The stud carries a cam follower's roller on a machine lever. Distances run from the lever's face, positive towards the roller.
- Lever: 18 H7 bore, 18 mm thick; M18x1.5 nut and washer, 15 mm together, tightened to 65 N m.
- Side plate, 0 to 3.5 mm: 18.5 H6 bore, chamfered 0.6 x 0.45 mm, pressed on, clamped by the nut.
- 26 needles, 2 x 11.8 mm, centred at 10.8 mm, roll on it inside a 26 mm ring with 0.02 mm play.
- End stop for the ring at 18.1 mm; a seal lip rubs a 30.7 mm rim at 19.7 to 20.3 mm.
- Radial load, up to 12.5 mm out: 3.5 kN, 10 kN in a jam.
- Grease: 6 mm fittings at either end, or a 3 mm lever hole at -8 mm, opposite the load.
- Held by a 1.2 x 8 mm screwdriver.
- 20,000 a year.

Needles need a hard raceway, while the thread must stay tough. That points to 16MnCr5, case hardened with the thread stopped off. At this volume it is cold headed and the thread rolled, so the steps fall from the 30.7 mm flange to the tip.

The raceway is 21.98 mm, which leaves the 0.02 mm play. A relief 0.2 mm deep at the flange's root lets the grinding wheel run out. The plate's seat is 18.53 mm, a 0.03 mm press, and stops 0.2 mm short of the lever. Its R0.3 root clears the plate's chamfer, so the plate lies flat on the shoulder.

In a jam the 18 mm shank, with its 5 mm grease bore, bends at 10,000 x 12.5 / 569 = 220 MPa. The thread covers 17.5 to 36.5 mm behind the lever's face; the nut ends at 33 mm. Both 3 mm cross holes face away from the load. The slot is 3 mm deep, so that the blade bears below the port's countersink.

The model, in OpenSCAD:

```openscad
// Stud. Heights count from the head's face towards the thread; the lever's face is at HEAD_W.

$fn = 96;

STUD_L = 58;
HEAD_W = 21.5;  // over flange and side plate
FLANGE_D = 30.7;
FLANGE_T = 3.4;
FLANGE_EDGE = 0.4;
LIP_LEAD = 1.2;  // the lead-in that a seal's lip climbs
LIP_RISE = 0.6;
RACE_D = 22;
RADIAL_PLAY = 0.02;  // comes off the raceway
RELIEF_W = 1.3;  // grinding relief at the flange's root
RELIEF_DEPTH = 0.2;
RELIEF_RAMP = 0.7;
RELIEF_R = 0.4;
SHOULDER_EDGE = 0.4;  // the edge lifts the needles as the stud goes in
ROOT_R = 0.3;
SEAT_D = 18.5;  // press seat; it ends inside the side plate
SEAT_L = 3.3;
SEAT_LEAD = 0.5;
SEAT_GRIP = 0.03;
SHANK_D = 18;  // ISO 286 h7, for an H7 hole in the lever
SHANK_END = 36.7;  // the taper ends one pitch short of the thread to clear the rolls
TAPER_L = 0.8;
THREAD_D = 18;  // ISO 965 M18x1.5-6g, rolled
THREAD_PITCH = 1.5;
THREAD_L = 19;
TIP_EDGE = 1;
THREAD_ALLOWANCE = 0.1;  // puts the pitch diameter in the middle of 6g
PORT_D = 6;  // H8, for a 6 mm drive-in nipple or cup plug
PORT_L = 6;
SINK_D = 9;
BORE_D = 5;
TIP_SINK_D = 7;  // at the second port, in the threaded end
CROSS_D = 3;  // grease holes
CROSS_SINK_D = 3.6;
SHANK_HOLE = 8;  // the shank's, which the lever covers or feeds, counts from the side plate
SLOT_W = 1.4;
SLOT_DEPTH = 3;
SLOT_R = 8;
PLATE_T = 3.5;
SHOULDER_Z = HEAD_W - PLATE_T;
MID_Z = (FLANGE_T + SHOULDER_Z) / 2;
THREAD_Z = STUD_L - THREAD_L;
NECK_D = THREAD_D - 0.65 * THREAD_PITCH - THREAD_ALLOWANCE;
CROSS_HOLES = [[RACE_D, MID_Z], [SHANK_D, HEAD_W + SHANK_HOLE]];
FLANGE_R = FLANGE_D / 2;
RACE_R = (RACE_D - RADIAL_PLAY) / 2;
SEAT_R = (SEAT_D + SEAT_GRIP) / 2;
SEAT_END = SHOULDER_Z + SEAT_L;
eps = 0.01;

// Fillet of radius r where a face meets the cylinder above it, as (radius, height) points.
function root(corner, r) =
    [for (a = [270:-7.5:180]) corner + r * [1 + cos(a), 1 + sin(a)]];

STUD_FLANGE = [
    [FLANGE_R - FLANGE_EDGE, 0],
    [FLANGE_R, FLANGE_EDGE],
    [FLANGE_R, FLANGE_T - LIP_LEAD],
    [FLANGE_R - LIP_RISE, FLANGE_T]
];
STUD_RELIEF = concat(
    root([RACE_R - RELIEF_DEPTH, FLANGE_T], RELIEF_R),
    [
        [RACE_R - RELIEF_DEPTH, FLANGE_T + RELIEF_W - RELIEF_RAMP],
        [RACE_R, FLANGE_T + RELIEF_W]
    ]
);
STUD_SHOULDER = concat(
    [
        [RACE_R, SHOULDER_Z - SHOULDER_EDGE],
        [RACE_R - SHOULDER_EDGE, SHOULDER_Z]
    ],
    root([SEAT_R, SHOULDER_Z], ROOT_R)
);
STUD_LEAD = [[SEAT_R, SEAT_END - SEAT_LEAD], [SHANK_D / 2, SEAT_END]];

neck = NECK_D / 2;
thread = THREAD_D / 2;

module section() {
    polygon(concat(
        [[0, 0]],
        STUD_FLANGE,
        STUD_RELIEF,
        STUD_SHOULDER,
        STUD_LEAD,
        [
            [SHANK_D / 2, SHANK_END],
            [neck, SHANK_END + TAPER_L],
            [neck, THREAD_Z],
            [thread, THREAD_Z],
            [thread, STUD_L - TIP_EDGE],
            [thread - TIP_EDGE, STUD_L],
            [0, STUD_L]
        ]
    ));
}

// Hole down from the origin with a 90 degree countersink.
module countersunk_hole(d, sink_d, depth) {
    translate([0, 0, -depth])
        cylinder(d = d, h = depth + eps);
    translate([0, 0, -sink_d / 2])
        cylinder(r1 = 0, r2 = sink_d / 2 + eps, h = sink_d / 2 + eps);
}

module stud() {
    difference() {
        rotate_extrude()
            section();

        translate([0, 0, -eps])
            cylinder(d = BORE_D, h = STUD_L + 2 * eps);

        rotate([180, 0, 0])
            countersunk_hole(PORT_D, SINK_D, PORT_L);
        translate([0, 0, STUD_L])
            countersunk_hole(PORT_D, TIP_SINK_D, PORT_L);

        for (hole = CROSS_HOLES)
            translate([0, hole[0] / 2, hole[1]])
                rotate([-90, 0, 0])
                    countersunk_hole(CROSS_D, CROSS_SINK_D, hole[0] / 2);

        translate([0, 0, SLOT_DEPTH - SLOT_R])
            rotate([90, 0, 0])
                cylinder(r = SLOT_R, h = SLOT_W, center = true);
    }
}

stud();
```
